Both rear shock absorbers of a 3.24 kg model truck need a common anchor at the top. Design the piece that holds them, 20,000 a year.

Everything lies in one cross plane, 266.7 mm behind the front axle. Heights are from the ground and widths from the mid-plane. The shocks' pivot balls are centred 50.5 mm out on each side at height 161.6. Their inner faces are at 47 mm, and each is held by an M3 screw from outside. Two frame posts have inner faces 32.5 mm out, with M3 clearance holes at heights 134 and 151. The posts end at height 155.2.

With the truck's weight on one rear wheel, that shock pushes its ball with 125 N, up and 15 degrees forward. The posts shouldn't be bent by it.

The cabin floor passes above, at height 168. Fore and aft there is room from 256 to 278 mm behind the front axle. Mud and water reach the piece.

If each post carried its own shock, the 125 N would bend it sideways. I run one beam from ball to ball and tie it to both posts at two heights, so the bending stays in this piece.

It is a PA6-GF30 moulding: a 4 mm plate with a 6.4 mm round bar along the line of the balls. The beam is 10 mm deep over the posts and tapers towards the balls. The worst section is where the legs begin, 31 mm out. The upright share of the load gives 121 N x 19.5 mm / 67 mm³ = 35 MPa there. The bar takes the fore-and-aft share at about 25 MPa.

Below the beam the plate becomes a frame round a window, with legs 12 mm wide and a bottom bar 7.5 mm deep. The bar's two ends and four round bosses give each M3 screw a 2.4 mm pilot hole, 9 mm deep. These holes run sideways, so two slides core them while the mould opens fore and aft.

The part in CadQuery (millimetres):

```python
"""Rear shock brace."""

import math
import cadquery as cq

Y = cq.Vector(0, 1, 0)
Z = cq.Vector(0, 0, 1)
SIDES = {"left": -1, "right": 1}
DRAFT = 1
PILOT = 2.4
WHEELBASE = 375
TYRE_R = 69
TUBE = 6.4
SEAT = 3.5
BALL_LENGTH = 7
LOWER_AT, LOWER_Y = (17, -5), 60  # the link's ball on the rear axle: forward and up, then out from the mid-plane
LOWER_PIVOT = cq.Vector(238, -42.5, 76)
SHOCK = 100
ARM_SHOCK = (56, -5.5)
SHOCK_LEAN = -15  # degrees, top forward; a screwdriver reaches the top screws through holes in the sides of the truck's cage


def shock_top():
    """The top of the left rear shock, which stands on the lower link."""
    ball = cq.Vector(WHEELBASE - LOWER_AT[0], -LOWER_Y, TYRE_R + LOWER_AT[1])
    way = ball - LOWER_PIVOT
    foot = cq.Plane(origin=LOWER_PIVOT, xDir=way, normal=way.cross(Z)).toWorldCoords(ARM_SHOCK)
    lean = math.radians(SHOCK_LEAN)
    return foot + cq.Vector(math.sin(lean), 0, math.cos(lean)) * SHOCK


REAR_SHOCK_TOP = shock_top()
POST_SCREWS = [cq.Vector(REAR_SHOCK_TOP.x, -36, z) for z in (151, 134)]


def rod(d, end, side, length):
    """A rod from the end's place on that side, inward."""
    return (
        cq.Workplane("XZ", origin=(end.x, -side * end.y, end.z))
        .circle(d / 2)
        .extrude(side * length)
    )


shock, ends = REAR_SHOCK_TOP + Y * (BALL_LENGTH / 2), [spot + Y * SEAT for spot in POST_SCREWS]
top, edge, foot = shock.z, ends[0].y + 1.5, ends[1].z

half = [
    (-37, top + 5),
    (shock.y + 1, top + 2),
    (shock.y + 1, top - 2),
    (-37, top - 5),
    (edge, top - 5),
    (edge, foot - 4.5),
]
plate = (
    cq.Workplane("YZ", origin=(shock.x, 0, 0))
    .polyline(half + [(-y, z) for y, z in reversed(half)])
    .close()
    .extrude(2, both=True, taper=DRAFT)
)

low, high = foot + 3, top - 6
window = (
    cq.Workplane("XY", origin=(shock.x, 0, (low + high) / 2))
    .box(10, 38, high - low)
    .edges("|X")
    .fillet(5)
)

result = plate.cut(window).union(rod(TUBE, shock, -1, -2 * shock.y))
for end in ends:
    for side in SIDES.values():
        result = result.union(rod(TUBE, end, side, 10))
for end in (shock, *ends):
    for side in SIDES.values():
        result = result.cut(rod(PILOT, end, side, 9))
```
